- Insulates the coil of a brake magnet from the steel round it, and leads its two wires out.
- Magnet: a ring groove 40 mm inside, 72 mm outside and 27 mm deep. From the groove's floor, one 8 mm hole runs through the 9 mm thick back, 28 mm from the axis.
- Coil: 43.6 mm inside, 68.4 mm outside, 24.5 mm high. It is fed with 205 V DC and gives off 25 W.
- The rest of the groove is filled with epoxy.
- A steel armature closes on the magnet's face at every start, so nothing may stand out of the groove.
- 12,000 a year, for use indoors at 0 to 40 °C.

At 205 V the winding's enamel should not be all that parts it from earthed steel, least of all at the groove's edges and where the wires leave. The groove leaves 1.8 mm beside the coil for insulation and resin together.

An injection moulded cup covers floor and both walls in one piece. PBT with 30% glass keeps its shape beside a 25 W coil, and the V0 grade puts itself out if the winding burns.

The walls are 1.3 mm thick. Outside, the cup stands 0.4 mm off the groove's walls at the floor and 0.13 mm at the mouth; the difference is the 0.6° draft that frees it from the mould. Resin fills the gap. At 26 mm high it covers the coil's full height and ends 1 mm below the magnet's face, out of the armature's way.

A sleeve, 6.8 mm outside and 9 mm long, is moulded onto the floor. It lines the hole right through the back, so the wires never touch its steel edges.

CAD program (FreeCAD, mm):

```python
"""Coil cup. Keeps the coil off the floor and both walls of the magnet's groove; its sleeve takes the leads through the magnet's back."""

import math
import FreeCAD as App
import Part
from FreeCAD import Vector

EDGE_R = 0.6
KEY_CORNER = 0.5
MAGNET_H, COIL_BORE, COIL_D, COIL_DEPTH = 36, 40, 72, 27
CUP_WALL = 1.3
CUP_PLAY = 0.4
CUP_DRAFT = 0.6


def turned(points):
    """Revolves a profile of (radius, z) about Z."""
    corners = [Vector(r, 0, z) for r, z in points]
    face = Part.Face(Part.makePolygon(corners + corners[:1]))
    return face.revolve(Vector(0, 0, 0), Vector(0, 0, 1), 360)


def slope(angle):
    return math.tan(math.radians(angle))


def drafted_pin(d, spot, start, end):
    """A round pin down from start to end that narrows on the way."""
    length = start - end
    return Part.makeCone(d / 2, d / 2 - length * slope(CUP_DRAFT), length, Vector(*spot, start), Vector(0, 0, -1))


CUP_H = COIL_DEPTH - 1


def cup_body(wall):
    inner, outer, lean = COIL_BORE / 2 + CUP_PLAY + wall, COIL_D / 2 - CUP_PLAY - wall, (CUP_H - wall) * slope(CUP_DRAFT)
    body = turned([(inner - lean, CUP_H), (inner, wall), (outer, wall), (outer + lean, CUP_H)])
    floor_edges = [e for e in body.Edges if abs(e.CenterOfMass.z - wall) < 0.01]
    return body.makeFillet(EDGE_R + CUP_WALL - wall, floor_edges)


d, spot, start, end = 8, (0, -28), -COIL_DEPTH, -MAGNET_H

part = cup_body(0)
part = part.fuse(drafted_pin(d - 1.2, spot, 0, end - start)).removeSplitter()
root = min([e for e in part.Edges if abs(e.CenterOfMass.z) < 0.01], key=lambda e: e.Length)
part = part.makeFillet(KEY_CORNER, [root])
part = part.cut(cup_body(CUP_WALL))
part = part.cut(drafted_pin(d - 1.2 - 2 * CUP_WALL, spot, CUP_WALL, end - start))

result = part.removeSplitter()
Part.show(result)
```
